Four upright walls of a clear crate stand in a shallow tray, held from outside by a lip 38 mm high. At each corner something must stop two walls from moving inward and keep them at 90 degrees. Take the corner where the planes of the two inner faces meet, at the tray's plate, as datum. The wall panels stop 3.5 mm short of it. At two of the corners a hinge with leaves 22 mm wide begins 72 mm above the plate. At the other two a slide-on hinge stands on the lower tray's lip, 38 mm above the plate, and reaches 21 mm along each wall from the corner. The piece is cemented to the plate and should be as clear as the rest. A knock on a wall can put 100 N on it, at any height up to its top. Each of the two trays needs four, so 2400 are made a year.

I set a strip across the corner at 45 degrees, so that one piece stops both walls. A block filling the corner would do the same with more material and a larger joint to keep free of bubbles. The strip is routed from 6 mm cast acrylic, 64 mm long and 38 mm high, level with the lip outside. That is well below the hinge with leaves, and the slide-on hinge ends 17 mm short of the strip along the wall.

Its ends are mitred by 5 mm at 45 degrees. Each then bears flat on its wall over a band 7 mm wide, about 38 to 45 mm from the corner, where a square end would touch with one edge. The lower edge stays square for the cement. A knock on one wall loads one end only. With 100 N at the top of that end, 71 N acts across the strip. Spread at 45 degrees on its way down, it reaches about 38 mm of the foot, with a section modulus of 38 × 6² / 6 = 228 mm³, and the foot sees about 71 × 38 / 228 = 12 MPa there. That is a short load, and the joint should be tested for it, with the push on one end.

The part in CadQuery (millimetres):

```python
"""Corner guard. Stands across a corner; each mitred end bears flat on one wall.

Drawn lying on its inner face: Y is up in the crate, and +Z points to the corner.
The origin is the middle of the foot's inner edge, 33 mm from the corner.
"""

import cadquery as cq

T = 6  # cast sheet, accepted from 5.6 to 6.35
LIP_H = 38
CORNER_GUARD_L, MITRE = 64, 5  # the mitres


def strip(length, height=LIP_H, thickness=T):
    return cq.Workplane("XY").box(length, height, thickness, centered=(True, False, False))


guard = strip(CORNER_GUARD_L).faces(">Z").edges("|Y").chamfer(MITRE)

result = guard
```
